- Weather cover over the tank, packs and electronics of a cargo drone. Crews lift it off by hand.
- Datum: aircraft centre; x across, y fore and aft, heights from the ground, mm.
- Its lower edge stands just above the belly's rim, which is at height 634: an octagon with corners (±557, ±122) and (±158, ±568).
- It rests on eight posts, tops at 840, at (±110, ±460) and (±380, ±82), and is held by M6 studs from above.
- Arms of 75 diameter leave at height 675: two fixed along y, and four pivoted at (±225, ±130) that swing from 30° off x to parallel with y.
- An engine mounting, 186 wide and up to 723 high, stands at each x end.
- A 76 filler neck comes through at the centre, in a grommet for an 86 hole; a 40 stop button at (-200, 330).
- Contents reach 836.
- Sun, showers, rotor wash, 35 °C. 20 a year.

One large, light shell with many openings, twenty times a year, suits vacuum forming: one simple tool, with the openings routed afterwards. ASA stands sunlight. The shell is 2 mm thick as formed, from a 3 mm sheet: forming stretches the sheet from 1.27 to 1.91 m², about 1.5 times, and a 2 mm one would end at 1.3 mm. The hot sheet is blown up before the tool rises into it, so that roof and walls thin more alike. The walls lean 3° to release from the tool, and edges are rounded to 14 mm. The roof's underside lies on the posts at 840, so its top is at 842; both ends slope down at 30°.

Every arm opening runs out through the rim, so the cover lifts straight off with the arms in place. The fixed arms get round notches of 42 mm radius, 4.5 mm clear of the tube. Each folding arm gets a slot 448 mm long, which covers its path from spread to folded and leaves 6.5 mm above the tube. The engine arches are 200 mm wide.

The stud holes are 9 mm for M6, because a formed shell varies more than the posts do. The button passes a 46 mm hole without touching. That leaves a ring 3 mm wide open in a flat roof, and through a bare hole a shower's water runs in on the electronics. A collar round the hole, 46 mm inside, 52 mm outside and 5 mm high, keeps out the roof's water. It is routed from 5 mm ASA sheet and bonded on top of the roof. The button's head, with its top at 861, still stands 14 mm above it. What falls on the button, the ring and the collar can still run in: on a 52 mm circle, at most 21 ml in an hour's shower of 10 mm. So the switch's contacts, and the electronics under them, must be drip-proof.

The part in build123d (millimetres):

```python
"""Canopy. Its rim lies on z = 0, which is 636 above the ground."""

import math
from build123d import *

ARM_Z = 675  # arm axes above the ground
CLEAR = {3: 3.4, 4: 4.5, 5: 5.5, 6: 6.6, 8: 9}  # clearance holes
BODY_X, BODY_Y, NOSE, FLANK = 557, 568, 158, 122  # half sizes of the octagon and of its end and side faces
RIM_Z, BROW_Z, ROOF_Z, SLOPE = 636, 795, 842, 30
DRAFT, EDGE_R, CANOPY_T = 3, 14, 2
SLOT_FROM, SLOT_TO, SLOT_Z, SLOT_R = 22, 470, 719, 25  # fold slots, along the corner faces
ARCH_W, ARCH_Z, ARCH_R = 200, 766, 55  # over each engine
NOTCH_R = 42  # round each fixed arm
END_KNOB, SIDE_KNOB = (110, 460), (380, 82)
STOP_AT, STOP_OPENING = (-200, 330), 46  # the stop button stands on the frame and looks through the roof
STOP_COLLAR_H, STOP_COLLAR_T = 5, 3  # bonded on the roof round that opening, against the roof's water
NECK_OPENING = 86


def polar(r, angle):
    return r * math.cos(math.radians(angle)), r * math.sin(math.radians(angle))


def four(x, y):
    return [(x, y), (-x, y), (-x, -y), (x, -y)]


OCTAGON = [(BODY_X, -FLANK), (BODY_X, FLANK), (NOSE, BODY_Y), (-NOSE, BODY_Y), (-BODY_X, FLANK), (-BODY_X, -FLANK), (-NOSE, -BODY_Y), (NOSE, -BODY_Y)]
LEAN = math.tan(math.radians(DRAFT))
KNOBS = four(*END_KNOB) + four(*SIDE_KNOB)


def shell_body(height, radius, wall=0, past=0, brow=None):
    """The drafted octagon from its rim upward; with a wall, the room inside it, which runs past the rim."""
    with BuildPart() as body:
        with BuildSketch(Plane.XY.offset(-past)):
            Polygon(*OCTAGON, align=None)
            if wall:
                offset(amount=past * LEAN - wall, kind=Kind.INTERSECTION)
        extrude(amount=height - wall + past, taper=DRAFT)
        for end in (1, -1) if brow else ():
            up, out = polar(1, SLOPE)
            split(bisect_by=Plane((0, end * (BODY_Y - brow * LEAN), brow), z_dir=(0, end * out, up)).offset(-wall), keep=Keep.BOTTOM)
        fillet([edge for edge in body.edges() if edge.center().Z > 1 - past], radius - wall)
    return body.part


def canopy_body(wall=0, past=0):
    return shell_body(ROOF_Z - RIM_Z, EDGE_R, wall, past, BROW_Z - RIM_Z)


def canopy_notches():
    """Each notch in the rim: its middle on the rim, the way along the wall, width, height and corner radius."""
    notches = [((0, s * BODY_Y), (1, 0), 2 * NOTCH_R, ARM_Z + NOTCH_R - RIM_Z, NOTCH_R) for s in (1, -1)]
    notches += [((s * BODY_X, 0), (0, 1), ARCH_W, ARCH_Z - RIM_Z, ARCH_R) for s in (1, -1)]
    for sx, sy in four(1, 1):
        start = Vector(sx * NOSE, sy * BODY_Y)
        along = (Vector(sx * BODY_X, sy * FLANK) - start).normalized()
        middle = start + along * (SLOT_FROM + SLOT_TO) / 2
        notches.append(((middle.X, middle.Y), (along.X, along.Y), SLOT_TO - SLOT_FROM, SLOT_Z - RIM_Z, SLOT_R))
    return notches


with BuildPart() as canopy:
    add(canopy_body())
    add(canopy_body(CANOPY_T, 1), mode=Mode.SUBTRACT)
    for middle, (ux, uy), width, height, corner in canopy_notches():
        with BuildSketch(Plane((*middle, 0), x_dir=(ux, uy, 0), z_dir=(uy, -ux, 0))):
            if corner < width / 2:
                RectangleRounded(width, 2 * height, corner)
            else:
                SlotOverall(2 * height, width, rotation=90)
        extrude(amount=14, both=True, mode=Mode.SUBTRACT)
    with Locations(Plane.XY.offset(ROOF_Z - RIM_Z)):
        Hole(NECK_OPENING / 2, 2 * CANOPY_T)
        with Locations(*KNOBS):
            Hole(CLEAR[8] / 2, 2 * CANOPY_T)
        with Locations(STOP_AT):
            Cylinder(STOP_OPENING / 2 + STOP_COLLAR_T, STOP_COLLAR_H, align=(Align.CENTER, Align.CENTER, Align.MIN))
            Hole(STOP_OPENING / 2)  # through collar and roof

result = canopy.part
```
